The connector box on a motor has a sloping lid, and hose water must not get past it. Design the seal between them.

The joint is flat, 89 mm long and 48 to 49 mm wide. The box's hollow is 40.6 mm wide at its floor; at the joint it is 40 to 42 mm wide and 79 mm long, but ribs under the lid's two screws narrow it to 30 mm there. The lid's face is 84.5 × 48.6 mm. Only two M3 screws hold the lid. They sit 7 mm below the joint's middle and 19.5 mm to either side. Round each screw the lid has a metal collar of 5.4 mm, which lands on the box and leaves a gap of exactly 1.3 mm all round. The collars also carry the earth, so they must touch metal.

The lid comes off for service. 3,000 a year.

Only two small screws press a long joint, so I use soft closed-cell silicone sponge and not solid rubber. At 2 mm thick it is pressed to 1.3 mm, or 35%, which I estimate takes only about 150 N.

It is cut from sheet with a steel-rule die, which suits a flat outline with three openings.

The frame is 86.1 × 48.5 mm. Its bands are about 3.5 mm wide along the sides and 5.5 mm at the ends. Lid and box press at least 3.1 mm of that along the sides and 2.6 mm at the ends; the rest reaches over the hollow or past the lid's edge. The screws stand partly inside the hollow's outline, so the frame bulges inward round each of them. It is 2.2 mm wide there, about 1.4 mm of it backed by the box, and 1.7 mm between hole and outer edge. The 6 mm holes clear the collars by 0.3 mm a side. Holes of 5.6 mm would clear them by only 0.1 mm, which is too little: a steel-rule die holds sponge only to a few tenths, and sponge caught under a collar lifts the lid and can break its earth. The gasket goes over the lid's collars first, where one sees that their ends are bare. They keep it from shifting but don't grip it, and the lid faces down as it goes on, so a few dots of neutral-cure silicone, well clear of the collars, must hold it to the lid.

The model, in FreeCAD:

```python
"""Cap gasket, drawn flat and unpressed. The origin is the joint's middle, +x runs up the slope, and z = 0 is the side on the box."""

import math
import FreeCAD as App
import Part
from FreeCAD import Vector

ELBOW_W = 48
ELBOW_H = 69
SPONGE_T = 2
CAP_STOP_D = 5.4
SPONGE_PLAY = 0.6  # a steel-rule die holds sponge only to a few tenths, and none may lie under the collars
JOINT_FOOT, JOINT_ANGLE = 6, 45  # the cap's joint starts this high on the rear face
JOINT_RISE = ELBOW_H - JOINT_FOOT
JOINT_L = JOINT_RISE / math.sin(math.radians(JOINT_ANGLE))
ELBOW_ROOM = 40.6
CAP_SCREW_ALONG = -7
CAP_SCREW_SIDE = 19.5
CAP_HOLES = [(CAP_SCREW_ALONG, side * CAP_SCREW_SIDE) for side in (1, -1)]


def centred_plate(length, width):
    return Part.makeBox(length, width, SPONGE_T, Vector(-length / 2, -width / 2, 0))


def round_corners(plate, radius):
    upright = [e for e in plate.Edges if e.BoundBox.ZLength > SPONGE_T / 2]
    return plate.makeFillet(radius, upright)


window = centred_plate(JOINT_L - 14, ELBOW_ROOM + 1)
for x, y in CAP_HOLES:
    land = Part.makeCylinder(CAP_STOP_D / 2 + 2.5, SPONGE_T, Vector(x, y, 0))
    # turn the cylinder's seam outwards, clear of the window
    land.rotate(Vector(x, y, 0), Vector(0, 0, 1), math.copysign(90, y))
    window = window.cut(land)
window = round_corners(window, 1.5)

gasket = round_corners(centred_plate(JOINT_L - 3, ELBOW_W + 0.5), 1)
gasket = gasket.cut(window)
for x, y in CAP_HOLES:
    gasket = gasket.cut(Part.makeCylinder((CAP_STOP_D + SPONGE_PLAY) / 2, SPONGE_T, Vector(x, y, 0)))

result = gasket.removeSplitter()
Part.show(result)
```
